A C19 outlet needs three identical conductors, each gripping one plug pin and offering one push-on tab; that makes 60,000 a year. Current is 16 A, in surroundings up to 45 °C.

Let x run along the conductor from the pin's centre, and measure depth from the outlet's face. The pin is 6 mm wide along x and 2 mm thick, and should be gripped about 9 mm deep. Its pocket runs from x -4.3 to 5.7 and is 6.2 mm across at the rear. Behind it is a channel, x -5.2 to 10.3, 5 mm wide, from depth 21.5 to 27.5. The channel's front wall holds the part when a plug is drawn, and a rib 1.2 mm thick, which rises from behind to depth 24.5 on the centre line, stops it when one goes in.

The 6.3 x 0.8 mm tab leaves rearward at x 6.95, 1.9 mm off the centre line, through a cover ending at depth 29.3. The plug should draw at 10 to 50 N over three pins.

The room is short: contact and tab must sit side by side within 15.5 mm. One folded strip of 0.8 mm hard brass C260, 15.1 mm long, does both. It comes from a progressive die and is tinned.

Two leaves, 7 mm wide, cover the whole pin. They are shifted 0.5 mm away from the tab, so their roots end just where the tab's relief begins. The throat is 1 mm, so the 2 mm pin spreads each leaf by 0.5 mm. As a beam 15.1 mm long, a leaf presses with 14 N; with some give in its base I expect 12 N. Three pins then draw at about 14 to 32 N for friction between 0.2 and 0.45.

Beside the tab one wall is cut away and 3.7 mm² remains, which carries 16 A at 4.3 A/mm². The channel's ends reach past the pocket and bear on the moulding when a plug is drawn.

The part in OpenSCAD (millimetres):

```openscad
// C19 terminal. z points toward the plug, and z = 0 lies 5 mm behind the outlet's face.

$fn = 96;
eps = 0.01;

WIDTH = 439;
FLANGE = 3;
NOSE_H = 18;
FLOOR_Z = FLANGE - NOSE_H;
BACK_Z = FLOOR_Z - 1.5;  // the channel's walls bear here when a plug is drawn
BAR_Z = BACK_Z - 3;  // and its base here, on the rib behind, when one goes in
LID_Z = BAR_Z - 3;
LID_T = 1.8;
POLE = 7;
STRIP = 0.8;
STRIP_R = 0.65;
RELIEF_W = 0.8;
LEAF_SPAN = 3.8;
FLARE = 25;
FLARE_L = 1.8;
THROAT = 1;
THROAT_Z = -4;
// IEC 61210 push-on tab 6.3 x 0.8
TAB_W = 6.3;
TAB_L = 8.5;
TAB_HOLE = 1.65;
TAB_HOLE_IN = 4;
TAB_CORNER = 0.8;
TAB_Z = LID_Z - LID_T - TAB_L;
TAB_Y = LEAF_SPAN / 2;
TAB_ROOT = 0.7;

function reversed(list) = [for (i = [len(list) - 1 : -1 : 0]) list[i]];
function heading(a, b) = atan2(b.y - a.y, b.x - a.x);
function left(angle) = [-sin(angle), cos(angle)];

// The left side of a bent sheet, along its middle line.
function side(line, thickness, radius) =
    let (
        last = len(line) - 1,
        middle = radius + thickness / 2,
        runs = [for (i = [0 : last - 1]) heading(line[i], line[i + 1])]
    )
    concat(
        [line[0] + left(runs[0]) * thickness / 2],
        [
            for (i = [1 : last - 1])
                let (
                    run = runs[i - 1],
                    turn = (runs[i] - run + 540) % 360 - 180,
                    setback = middle * tan(abs(turn) / 2),
                    centre = line[i] - setback * [cos(run), sin(run)]
                        + sign(turn) * middle * left(run),
                    steps = ceil(abs(turn) * $fn / 360)
                )
                for (k = [0 : steps])
                    centre + (thickness / 2 - sign(turn) * middle) * left(run + turn * k / steps)
        ],
        [line[last] + left(runs[last - 1]) * thickness / 2]
    );

// The section of a bent sheet.
module folded(line, thickness, radius) {
    // up one side of the sheet, then back along the other
    polygon(concat(
        side(line, thickness, radius),
        side(reversed(line), thickness, radius)
    ));
}

// Extrudes a section drawn in y and z along x.
module along_x(length, center = false) {
    rotate([90, 0, 90])
        linear_extrude(height = length, center = center)
            children();
}

// Middle line of two leaves that close to a throat and flare toward the pin.
function contact_line() =
    let (
        throat = (THROAT + STRIP) / 2,
        tip = [throat + FLARE_L * sin(FLARE), THROAT_Z + FLARE_L * cos(FLARE)],
        leaf = [[LEAF_SPAN / 2, BAR_Z + STRIP / 2], [throat, THROAT_Z], tip]
    )
    concat([for (p = reversed(leaf)) [-p.x, p.y]], leaf);

TAB_LINE = [
    [0, BAR_Z + STRIP / 2],
    [TAB_Y, BAR_Z + STRIP / 2],
    [TAB_Y, TAB_Z + TAB_L]
];

// From z = 0 back to its tip, in the plane y = 0.
module push_on_tab() {
    rotate([90, 0, 0])
        linear_extrude(height = STRIP, center = true)
            difference() {
                // the root runs eps into the bend
                polygon([
                    [-TAB_W / 2, eps],
                    [-TAB_W / 2, TAB_CORNER - TAB_L],
                    [-TAB_W / 2 + TAB_CORNER, -TAB_L],
                    [TAB_W / 2 - TAB_CORNER, -TAB_L],
                    [TAB_W / 2, TAB_CORNER - TAB_L],
                    [TAB_W / 2, eps]
                ]);
                translate([0, TAB_HOLE_IN - TAB_L])
                    circle(d = TAB_HOLE);
            }
}

// The space above the channel's low walls, except at the leaves.
module between(contacts, leaf) {
    difference() {
        translate([-WIDTH / 2, -POLE, BACK_Z])
            cube([WIDTH, 2 * POLE, NOSE_H]);
        for (x = contacts)
            translate([x - leaf / 2, -POLE - eps, BACK_Z - eps])
                cube([leaf, 2 * (POLE + eps), NOSE_H + 2 * eps]);
    }
}

module relief(tab) {
    width = TAB_W + 2 * RELIEF_W;
    translate([tab - width / 2, TAB_ROOT, BAR_Z - eps])
        cube([width, POLE, BACK_Z - BAR_Z + 2 * eps]);
}

// A low channel along x whose walls rise to a pair of leaves at each pin;
// at the tab, one wall is bent down instead.
module contact_bar(ends, contacts, leaf, tab) {
    difference() {
        translate([ends[0], 0, 0])
            along_x(ends[1] - ends[0])
                folded(contact_line(), STRIP, STRIP_R);
        between(contacts, leaf);
        relief(tab);
    }
    translate([tab, 0, 0])
        along_x(TAB_W, center = true)
            folded(TAB_LINE, STRIP, STRIP_R);
    translate([tab, TAB_Y, TAB_Z + TAB_L])
        push_on_tab();
}

contact_bar(ends = [-5, 10.1], contacts = [-0.5], leaf = 7, tab = 6.95);
```
